- Links a welding robot's elbow to its rolling forearm.
- Datum: elbow axis and elbow reducer's flange face; x forward, z up.
- Elbow reducer: 240 pilot, sixteen M10 on a 265 circle; peak 2,780 Nm.
- Elbow motor: 113 mm beyond that face, 114.3 pilot, four M12 on a 200 circle.
- Roll axis: along x at z 300, 7 mm from the face on the lower arm's side.
- Roll bearing: 210 outside, 25 wide, from x 378.
- Roll reducer at x 135: 90 pilot, eight M4 on a 100 circle; tail bearing 80 outside at x 160.
- A 40 mm torch cable enters from the motor's side, ahead of a cable coil whose clips need access.
- A 48 mm conduit enters from the arm's side at x 214, z 234.
- On the same side, at z 340: a user socket in a 54 port at x 206, and an M16 × 1.5 air union at x 273.
- Rear cover: 208 across, four M6 on a 186 circle round the roll axis.
- The forearm rolls 150° each way, and meets a stop in the housing just beyond.
- Wire feeder: six M8 at x 186, 300, 350, 20 mm each side of the roll axis, z 434.
- Elbow stop pins, 42 mm across with their sleeves, have their middles at x 209, z 48 and x −93, z 181 when they strike: 72 kN.
- Splashes, spatter; 400 a year.

Two axes cross here at right angles, 300 mm apart, with cables between them. A hollow casting joins them in one piece: A356-T6, sand cast, parted along the roll axis, with a core for the tube and the hollow web below it.

The tube is about 240 mm across with a wall of about 8 mm, and thickens at the front to take the 210 bearing seat. The torch cable gets a 76 × 84 window in the side, ahead of the coil, so it never passes the roll reducer. A second opening, 86 × 88, gives access to the coil's clips.

The web leads the elbow motor's wires down inside, out of the spatter, and has a drain at its foot. The conduit enters a box on the arm's side with a machined face. Two pads on top carry the feeder's six threads. The web's throat and a keel behind it meet the elbow's stops.

The model, in FreeCAD:

```python
"""Elbow housing. y = 0 is the plane of the roll axis, with the lower arm on the -y side; the elbow reducer's flange face lies at y = 7."""

import math
import FreeCAD as App
import Part
from FreeCAD import Vector

ROLL_Z = 300                                    # elbow axis to roll axis
STOCK = 3                                       # machining stock on castings
DRAFT = 1.2
LEAD = 0.8                                      # lead-in chamfer of seats and spigots
FLOAT = 0.5                                     # end play of a bearing that only steadies its shaft
PITCH = {3: 0.5, 4: 0.7, 5: 0.8, 6: 1, 8: 1.25, 10: 1.5, 12: 1.75, 16: 2, 20: 2.5}
DRILL_POINT = 140


class Arc:
    """One corner of an outline; radius < 0 turns clockwise."""

    def __init__(self, start, end, centre, radius):
        self.start, self.end, self.centre, self.radius = start, end, centre, radius


def frame(origin, x_dir, z_dir):
    x_dir, z_dir = Vector(*x_dir), Vector(*z_dir)
    return App.Placement(Vector(*origin), App.Rotation(x_dir, z_dir.cross(x_dir), z_dir, "ZXY"))


def up(z, x=0, y=0):
    return frame((x, y, z), (1, 0, 0), (0, 0, 1))


def near(y, x=0, z=0):
    return frame((x, y, z), (1, 0, 0), (0, -1, 0))


def far(y, x=0, z=0):
    return frame((x, y, z), (1, 0, 0), (0, 1, 0))


def front(x, y=0, z=0):
    return frame((x, y, z), (0, 1, 0), (1, 0, 0))


def rear(x, y=0, z=0):
    return frame((x, y, z), (0, -1, 0), (-1, 0, 0))


def moved(plane, x=0, y=0, z=0):
    """Shifts a plane along its own axes."""
    return plane * App.Placement(Vector(x, y, z), App.Rotation())


def normal(plane):
    return plane.Rotation.multVec(Vector(0, 0, 1))


def polar(r, degrees, x=0, y=0):
    return x + r * math.cos(math.radians(degrees)), y + r * math.sin(math.radians(degrees))


def bolt_circle(pcd, count, first=0):
    return [polar(pcd / 2, first + 360 * k / count) for k in range(count)]


def grid(xs, ys):
    return [(x, y) for x in xs for y in ys]


def outline(*points):
    """A closed outline through corners (x, y) or (x, y, radius)."""
    arcs = []
    for k, point in enumerate(points):
        here, r = Vector(*point[:2]), point[2] if len(point) > 2 else 0
        a, b = ((Vector(*points[j % len(points)][:2]) - here).normalize() for j in (k - 1, k + 1))
        half = math.acos(max(-1, min(1, a.dot(b)))) / 2
        back, centre = (r / math.tan(half), here + (a + b).normalize() * (r / math.sin(half))) if r else (0, here)
        arcs.append(Arc(here + a * back, here + b * back, centre, -r if a.cross(b).z > 0 else r))
    return arcs


def box_outline(x0, x1, y0, y1, r=0):
    return outline((x0, y0, r), (x1, y0, r), (x1, y1, r), (x0, y1, r))


def wrap(*circles):
    """The outline of a band laid anticlockwise round circles (x, y, radius); a negative radius is a hollow."""
    ways = []
    for (x0, y0, r0), (x1, y1, r1) in zip(circles, circles[1:] + circles[:1]):
        angle = math.atan2(y1 - y0, x1 - x0) - math.acos((r0 - r1) / math.hypot(x1 - x0, y1 - y0))
        ways.append(Vector(math.cos(angle), math.sin(angle)))
    return [Arc(Vector(x, y) + ways[k - 1] * r, Vector(x, y) + ways[k] * r, Vector(x, y), r) for k, (x, y, r) in enumerate(circles)]


def disc(d, x=0, y=0):
    a, b, centre = Vector(x + d / 2, y), Vector(x - d / 2, y), Vector(x, y)
    return [Arc(a, b, centre, d / 2), Arc(b, a, centre, d / 2)]


def inset(arcs, d):
    """Moves an anticlockwise outline inwards."""
    moved_arcs = []
    for k, arc in enumerate(arcs):
        if arc.radius:
            scale = (arc.radius - d) / arc.radius
            start, end = (arc.centre + (p - arc.centre) * scale for p in (arc.start, arc.end))
            moved_arcs.append(Arc(start, end, arc.centre, arc.radius - d))
        else:
            a = (arc.start - arcs[k - 1].end).normalize()
            b = (arcs[(k + 1) % len(arcs)].start - arc.end).normalize()
            corner = arc.start + (b - a) * (d / a.cross(b).z)
            moved_arcs.append(Arc(corner, corner, corner, 0))
    return moved_arcs


def sketch(plane, arcs):
    edges = []
    for arc, following in zip(arcs, arcs[1:] + arcs[:1]):
        if arc.radius:
            a, b = arc.start - arc.centre, arc.end - arc.centre
            sweep = math.atan2(a.cross(b).z, a.dot(b)) % (2 * math.pi)
            if arc.radius < 0:
                sweep -= 2 * math.pi
            middle = arc.centre + App.Rotation(Vector(0, 0, 1), math.degrees(sweep / 2)).multVec(a)
            edges.append(Part.Arc(plane.multVec(arc.start), plane.multVec(middle), plane.multVec(arc.end)).toShape())
        if (following.start - arc.end).Length > 1e-6:
            edges.append(Part.makeLine(plane.multVec(arc.end), plane.multVec(following.start)))
    return Part.Wire(edges)


def prism(plane, arcs, depth, draft=0):
    """Extrudes an outline along the plane's normal, or against it if depth is negative."""
    if draft:
        top = inset(arcs, abs(depth) * math.tan(math.radians(draft)))
        return Part.makeLoft([sketch(plane, arcs), sketch(moved(plane, z=depth), top)], True, True)
    return Part.Face(sketch(plane, arcs)).extrude(normal(plane) * depth)


def turned(profile, plane):
    """Revolves a half section of (radius, height) or (radius, height, corner radius) about the plane's normal."""
    section = plane * App.Placement(Vector(0, 0, 0), App.Rotation(Vector(1, 0, 0), 90))
    return Part.Face(sketch(section, outline(*profile))).revolve(plane.Base, normal(plane), 360)


def boss(plane, d, depth, edge=0, draft=0):
    """A round boss whose top lies in the plane."""
    return turned([(0, 0), (0, -depth), (d / 2 + depth * math.tan(math.radians(draft)), -depth), (d / 2, 0, edge)], plane)


def joined(parts):
    whole = parts[0]
    for part in parts[1:]:
        whole = whole.fuse(part).removeSplitter()
    return whole


def round_off(solid, radius, end=-1):
    """Rounds the edges of the outermost face along the y axis."""
    face = sorted(solid.Faces, key=lambda f: f.CenterOfMass.y)[end]
    return solid.makeFillet(radius, face.OuterWire.Edges)


def pilot(d, depth, kind, pitch):
    """Diameter and full depth of the drill that starts the holes."""
    if kind.startswith("tap"):
        return round(d - pitch + 0.01, 1), depth + 3 * pitch
    return (d - 0.3, depth + 2) if kind == "ream" else (d, depth)


def land(plane, arcs):
    """A face from which the stock is taken."""
    return [prism(plane, arcs, STOCK + 1.5)]


def seat(plane, d, depth, fit=True):
    """A round recess; a fit is H7 and has a lead-in."""
    r, lead = d / 2, LEAD * fit
    mouth = [(r, -lead), (r + lead, 0), (0, 0)] if lead else [(r, 0), (0, 0)]
    return [turned([(0, -depth), (r, -depth), *mouth], plane)]


def holes(plane, spots, d, depth, kind="drill", sink=None, fine=None):
    """kind: drill, ream, tap, tap through; sink: counterbore (d, depth); fine: pitch"""
    pitch, r = fine or PITCH.get(d), d / 2
    drill_d, drill_depth = pilot(d, depth, kind, pitch)
    section = [(0, -drill_depth - drill_d / 2 / math.tan(math.radians(DRILL_POINT / 2))), (drill_d / 2, -drill_depth)]
    full = depth + (2 * pitch if kind == "tap through" else 0)
    section += [(drill_d / 2, -full), (r, -full)] if drill_d < d else []
    if sink:
        section += [(r, -sink[1]), (sink[0] / 2, -sink[1])]
    section += [(section[-1][0], 0.5), (0, 0.5)]
    return [turned(section, moved(plane, x, y)) for x, y in spots]


class RV:                                       # size 160, at shoulder and elbow
    case, flange, pcd, screw = 240, 285, 265, 10


RV_FLANGE = (30, 55)
ZERO_D = 6                                      # each axis is homed with a gauge pin in two reamed holes, one on each side of the joint
NIPPLE_PITCH, UNION_PITCH = 1, 1.5              # grease nipple DIN 71412 M10 x 1, air union M16 x 1.5
SEAL_D, SEAL_W = 65, 8                          # lip seal on the hub of the elbow motor's input gear


def case_bolts(reducer):
    return bolt_circle(reducer.pcd, 16)


HD_BODY_D = 90
HD_SET_SPIGOT = 6                               # length of the roll reducer's pilot; this reducer has no bearing of its own
HD_CASE_BOLTS = bolt_circle(100, 8, 22.5)


class ELBOW_SERVO:
    pilot, pcd = 114.3, 200


def servo_bolts(servo):
    return bolt_circle(servo.pcd, 4, 45)


class BRANCH_CLIP:
    d, screw = 14, 4


def clip_reach(clip):
    """From the screw to the middle of the bundle."""
    return clip.d / 2 + clip.screw + 3


GROMMET_D = 25
ELBOW_FACE_Y = -48
ELBOW_ZERO_R, ELBOW_HOME = 166, 60              # the elbow is homed at this angle
THROAT, KEEL_END = (282, -22, -122), -72
ELBOW_HUB_R, ELBOW_NEAR, ELBOW_FAR = 156, -24, 120
ELBOW_CASE_Y = ELBOW_FACE_Y + RV_FLANGE[1]
TUBE_REAR, TUBE_FRONT, TUBE_R = 135, 405, 123
TUBE_WALL_X = TUBE_REAR + 15                    # inner face of the rear wall
ROLL_BEARING = (150, 210, 25)                   # sealed crossed rollers, both rings clamped: it carries the forearm's moment and locates the shaft
TAIL_BEARING, TAIL_BEARING_X, TAIL_SEAL = (55, 80, 13), 160, (60, 75, 8)
TAIL_SEAL_X = TAIL_BEARING_X + TAIL_BEARING[2] + 2 * FLOAT
TAIL_BOSS_X = TAIL_SEAL_X + TAIL_SEAL[2] + 4
ROLL_STOP_R, ROLL_STOP_HALF = 80, 14            # a lug in the tube meets the roll shaft's bridge just beyond the range
ROLL_BEARING_X = TUBE_FRONT - 2 - ROLL_BEARING[2]
JUNCTION_Y = -150
CONDUIT_END = near(JUNCTION_Y, 214, 234)
CLAMP_BOLTS = bolt_circle(104, 4, 45)
USER_SOCKET = near(JUNCTION_Y, 206, 340)
SOCKET_PLATE_BOLTS = [(42, 28), (-52, 4), (-38, -28)]
AIR_PORT = near(JUNCTION_Y, 273, 340)
REAR_COVER_R = 104
REAR_COVER_LENGTH = 225
REAR_COVER_BOLTS = [polar(93, a) for a in (35, 145, 215, 325)]
COIL_CLIP_R = 68
COIL_START = 90
CLIP_POST_X = 181
ROLL_CLIP = polar(COIL_CLIP_R - clip_reach(BRANCH_CLIP), COIL_START)
LINER_X, LINER_BOLTS = 174, [polar(74, a) for a in (45, 240, 315)]
COIL_HATCH = far(ELBOW_FAR, 212, ROLL_Z + 10)   # both of the coil's clips are reached here
COIL_LID_BOLTS = grid((-44, 44), (-49, 49))
PAD_TOP = 434
RETAINER_BOLTS = bolt_circle(228, 8, 22.5)
ELBOW_STOP_Y, STOP_SCREWS = -34, [polar(180, 45.5), polar(162, 126)]  # they take dogs with which a user narrows the elbow's range
ROLL_ZERO = (0, -114)
GAUGE_BOSS = near(-130, 388, ROLL_Z)
ROLL_NIPPLE = far(TUBE_R - 3, ROLL_BEARING_X + ROLL_BEARING[2] / 2, ROLL_Z)  # feeds the groove in the bearing's outer ring; the gauge screw vents it


def roll_axis(side, x):
    return side(x, 0, ROLL_Z)


ELBOW_WORK = {
    "case recess": seat(near(ELBOW_STOP_Y), RV.flange + 5, ELBOW_CASE_Y - ELBOW_STOP_Y, False),
    "case seat": seat(near(ELBOW_CASE_Y), RV.case, 33),
    "case threads": holes(near(ELBOW_CASE_Y), case_bolts(RV), RV.screw, 23, "tap"),
    "elbow zero hole": holes(near(ELBOW_STOP_Y), [polar(ELBOW_ZERO_R, ELBOW_HOME - 90)], ZERO_D, 12, "ream"),
    "roll zero hole": holes(roll_axis(front, TUBE_FRONT), [ROLL_ZERO], ZERO_D, 10, "ream"),
    "junction face": land(near(JUNCTION_Y), box_outline(125, 310, 160, 395)),
    "conduit port": seat(CONDUIT_END, 63, 18, False),
    "clamp threads": holes(CONDUIT_END, CLAMP_BOLTS, 6, 14, "tap through"),
    "socket port": seat(USER_SOCKET, 54, 18, False),
    "socket plate threads": holes(USER_SOCKET, SOCKET_PLATE_BOLTS, 6, 12, "tap"),
    "air thread": holes(AIR_PORT, [(0, 0)], 16, 14, "tap through", fine=UNION_PITCH),
    "bracket threads": holes(near(JUNCTION_Y), [(268, 288), (288, 370)], 5, 8, "tap"),
    "front stop thread": holes(near(ELBOW_STOP_Y), STOP_SCREWS[:1], 16, 29, "tap"),
    "rear stop thread": holes(near(ELBOW_STOP_Y), STOP_SCREWS[1:], 16, 40, "tap", (26, 11)),  # its head passes behind the lower arm
    "gauge thread": holes(GAUGE_BOSS, [(0, 0)], 10, 13, "tap"),
    "vent way": holes(GAUGE_BOSS, [(0, 0)], 8.5, 26),
    "bearing nipple face": seat(moved(ROLL_NIPPLE, z=3), 16, 3, False),
    "bearing nipple thread": holes(ROLL_NIPPLE, [(0, 0)], 6, 8, "tap"),
    "bearing grease way": holes(ROLL_NIPPLE, [(0, 0)], 5, 16),
    "hatch face": land(COIL_HATCH, box_outline(-60, 60, -64, 64)),
    "hatch threads": holes(COIL_HATCH, COIL_LID_BOLTS, 5, 12, "tap"),
    "drain": holes(far(ELBOW_FAR - STOCK, 157.5, 48), [(0, 0)], 6, 14),  # at the foot of the hollow web
    "lead holes": holes(far(ELBOW_FAR - STOCK, 212, 132), [(-16, 6), (16, -6)], GROMMET_D, 13),
    "retainer threads": holes(roll_axis(front, TUBE_FRONT), RETAINER_BOLTS, 5, 14, "tap"),
    "feeder pads": land(up(PAD_TOP), box_outline(150, 378, -45, 45)),
    "motor land": land(far(ELBOW_FAR), disc(270)),
    "motor seat": seat(far(ELBOW_FAR), ELBOW_SERVO.pilot, 12),
    "seal seat": seat(far(ELBOW_FAR - 12), SEAL_D, SEAL_W),
    "motor threads": holes(far(ELBOW_FAR), servo_bolts(ELBOW_SERVO), 12, 21, "tap"),
    "nipple thread": holes(far(ELBOW_FAR - STOCK), [polar(133.5, 120)], 10, 13, "tap through", fine=NIPPLE_PITCH),
    "plug thread": holes(far(ELBOW_FAR - STOCK), [polar(133.5, 300)], 10, 13, "tap through"),
    "front face": land(roll_axis(front, TUBE_FRONT), disc(260)),
    "bearing seat": seat(roll_axis(front, TUBE_FRONT), ROLL_BEARING[1], TUBE_FRONT - ROLL_BEARING_X),
    "rear face": land(roll_axis(rear, TUBE_REAR), disc(2 * REAR_COVER_R + 6)),
    "roll reducer seat": seat(roll_axis(rear, TUBE_REAR), HD_BODY_D, HD_SET_SPIGOT + 1),
    "tail bearing seat": seat(roll_axis(rear, TUBE_REAR + HD_SET_SPIGOT + 1), TAIL_BEARING[1], TAIL_SEAL_X - TUBE_REAR - HD_SET_SPIGOT - 1),
    "tail seal seat": seat(roll_axis(rear, TAIL_SEAL_X), TAIL_SEAL[1], TAIL_SEAL[2]),
    "roll reducer threads": holes(roll_axis(rear, TUBE_REAR), HD_CASE_BOLTS, 4, 13, "tap"),
    "rear cover threads": holes(roll_axis(rear, TUBE_REAR), REAR_COVER_BOLTS, 6, 15, "tap through"),
    "clip thread": holes(roll_axis(front, CLIP_POST_X), [ROLL_CLIP], 4, 12, "tap"),
    "liner threads": holes(roll_axis(front, LINER_X), LINER_BOLTS, 4, 12, "tap"),
    "rear lead holes": holes(roll_axis(rear, TUBE_REAR), [polar(74, -14), polar(74, 14)], GROMMET_D, 16),
    "feeder threads": holes(up(PAD_TOP), grid((186, 300, 350), (-20, 20)), 8, 12, "tap"),
}


def two_sided(arcs, near_y, far_y, edge):
    """A slab with draft both ways from the parting at y = 0, and rounded edges."""
    slab = joined([prism(near(0), arcs, -near_y, DRAFT), prism(near(0), arcs, -far_y, DRAFT)])
    if edge:
        slab = round_off(slab, edge, 0)
        slab = round_off(slab, edge)
    return slab


def elbow_skin():
    side = wrap((0, 0, ELBOW_HUB_R), THROAT, (272, 118, 16), (358, 222, 16), (330, 270, 16), (170, 270, 16), (104, 222, -44))
    web = two_sided(side, ELBOW_NEAR, ELBOW_FAR - STOCK, 0)
    web = web.cut(prism(front(-200), outline((ELBOW_FAR, 178), (50, 300), (130, 300), (130, 178)), 600)).removeSplitter()
    web = web.makeFillet(12, [e for e in web.Edges if e.BoundBox.YMin > 40])
    web = round_off(web, 5, 0)

    side = outline((TUBE_REAR + 1, 184, 30), (300, 180, 20), (378, 205, 20), (378, 388, 20), (TUBE_REAR + 1, 384, 44))
    junction = prism(near(0), side, STOCK - JUNCTION_Y, DRAFT)
    junction = junction.cut(prism(up(150), outline((130, -156), (130, JUNCTION_Y - STOCK), (298, JUNCTION_Y - STOCK, 25), (390, -88), (390, -156)), 260)).removeSplitter()
    junction = junction.makeFillet(6, [e for e in junction.Edges if e.BoundBox.YMax < -60 and e.BoundBox.ZLength < 185])
    junction = junction.cut(prism(near(JUNCTION_Y + 3), box_outline(240, 330, 160, 260, 6), 12, 10))  # the face steps back beside the clamp

    # keel, in which the rear cover lies
    keel = two_sided(outline((KEEL_END, 160, 12), (-50, 155, 4), (-46, 140), (60, 130), (150, 150), (150, 212), (KEEL_END, 212, 8)), ELBOW_NEAR + 3, 58, 5)
    keel = keel.cut(prism(roll_axis(rear, TUBE_REAR - STOCK), disc(2 * REAR_COVER_R + 7), REAR_COVER_LENGTH))

    parts = [
        turned([(0, TUBE_REAR - STOCK), (REAR_COVER_R + 2, TUBE_REAR - STOCK), (116, 175, 60), (TUBE_R - 3, 380, 4), (TUBE_R, 388, 4), (TUBE_R, TUBE_FRONT + STOCK),
                (0, TUBE_FRONT + STOCK)], frame((0, 0, ROLL_Z), (0, 0, 1), (1, 0, 0))),
        web,
        boss(near(ELBOW_STOP_Y), 2 * ELBOW_HUB_R - 5, 14, 4, 2),  # rim round the reducer's flange
        junction,
        boss(moved(CONDUIT_END, z=STOCK), 124, -JUNCTION_Y + STOCK, 2, DRAFT),
        keel,
        two_sided(wrap(*[(*polar(r, ELBOW_HOME - 90), half) for r, half in ((ELBOW_ZERO_R, 9), (ELBOW_ZERO_R - 20, 16))]), ELBOW_STOP_Y, 12, 3),  # lug for the zero hole
    ]
    for x0, x1 in ((156, 216), (279, 371)):  # pads for a wire feeder
        parts.append(two_sided(box_outline(x0, x1, 395, PAD_TOP + STOCK, 3), -36, 36, 0))
    parts.append(two_sided(box_outline(205, 290, 395, PAD_TOP - 12, 3), -33, 33, 1.5))  # ridge between them
    parts.append(boss(far(ELBOW_FAR + STOCK), 250, 10, draft=5))
    for x, z in STOP_SCREWS:
        parts.append(two_sided(wrap((x, z, 17), (0.84 * x, 0.84 * z, 24)), ELBOW_STOP_Y, 24, 3))
    parts.append(boss(GAUGE_BOSS, 30, 20, 3, 4))
    parts.append(prism(moved(COIL_HATCH, z=-50), box_outline(-56, 56, -60, 60, 12), 50 + STOCK, 2))
    parts.append(boss(near(-62, 210, 200), 36, 42, 8, 45))  # blends the junction box into the web, over the elbow motor's leads
    return joined(parts)


def elbow_rooms():
    """The roll shaft's room with the junction box and the hollow web, and the reducer's room"""
    roll_room = joined([
        prism(near(ELBOW_NEAR + 10), outline((156, 40, 6), (212, 98, 60), (268, 114, 6), (354, 222, 8), (335, 235), (170, 235), (150, 180, 30), (62, 150, 6), (120, 106, 100)), -120),
        prism(near(ELBOW_NEAR + 13), outline((-20, 156, 8), (30, 152, 100), (70, 138, 8), (160, 165), (160, 182), (-20, 182, 8)), -57),  # root of the keel
    ])
    roll_room = roll_room.cut(prism(front(140), outline((107, 176), (70, 243), (120, 243), (120, 176)), 220)).removeSplitter()
    bore = ROLL_BEARING[1] / 2
    roll_room = joined([
        roll_room,
        turned([(0, 90), (41, 90), (41, TUBE_WALL_X), (103, TUBE_WALL_X, 4), (108, 180, 40), (111, 355, 8), (bore - 7, 365), (bore - 7, ROLL_BEARING_X + STOCK),
                (bore - STOCK, ROLL_BEARING_X + STOCK), (bore - STOCK, 450), (0, 450)], frame((0, 0, ROLL_Z), (0, 0, 1), (1, 0, 0))),
        prism(near(-10), box_outline(TUBE_WALL_X + 1, 298, 193, 373, 30), -JUNCTION_Y - 24),
        prism(near(-10), box_outline(260, 335, 200, 373, 24), 104),
        prism(far(60, 314, ROLL_Z), box_outline(-38, 38, -42, 42, 22), 110),  # window for the torch cable
        prism(moved(COIL_HATCH, z=-52), box_outline(-43, 43, -44, 44, 6), 100),
        boss(near(-52, 210, 203), 24, 42, 8, 45),
    ])
    kept = [turned([(45, TUBE_REAR + 3), (37, TUBE_REAR + 4), (37, TAIL_SEAL_X - 4), (33, TAIL_SEAL_X - 3), (33, TAIL_BOSS_X), (46, TAIL_BOSS_X, 5), (49, 163, 6), (60, TUBE_WALL_X - 1)],
                   roll_axis(front, 0))]  # boss of the tail bearing
    for (y, z), top in [(polar(COIL_CLIP_R, COIL_START), CLIP_POST_X), *[(bolt, LINER_X) for bolt in LINER_BOLTS]]:  # posts for clip and liner
        kept.append(prism(roll_axis(front, top), wrap((0.68 * y, 0.68 * z, 7.5), (y, z, 7)), TUBE_WALL_X - top - 1))
    kept.append(prism(front(352, 0, ROLL_Z), outline((ROLL_STOP_R, -ROLL_STOP_HALF, 2), (118, -ROLL_STOP_HALF), (118, ROLL_STOP_HALF), (ROLL_STOP_R, ROLL_STOP_HALF, 2)), 14))
    for part in kept:
        roll_room = roll_room.cut(part).removeSplitter()

    r = RV.case / 2 - STOCK
    reducer_room = turned([(0, -70), (RV.flange / 2, -70), (RV.flange / 2, ELBOW_CASE_Y - STOCK), (r, ELBOW_CASE_Y - STOCK), (r, 44, 3), (143, 52, 8), (142, 104, 8), (116, 104, 4),
                           (112, 88, 4), (84, 88, 4), (78, 94, 4), (28, 94), (28, 165), (0, 165)], far(0))
    return [roll_room, reducer_room]


housing = elbow_skin().cut(elbow_rooms()).removeSplitter()
housing = housing.cut([tool for tools in ELBOW_WORK.values() for tool in tools]).removeSplitter()

result = housing
Part.show(result)
```
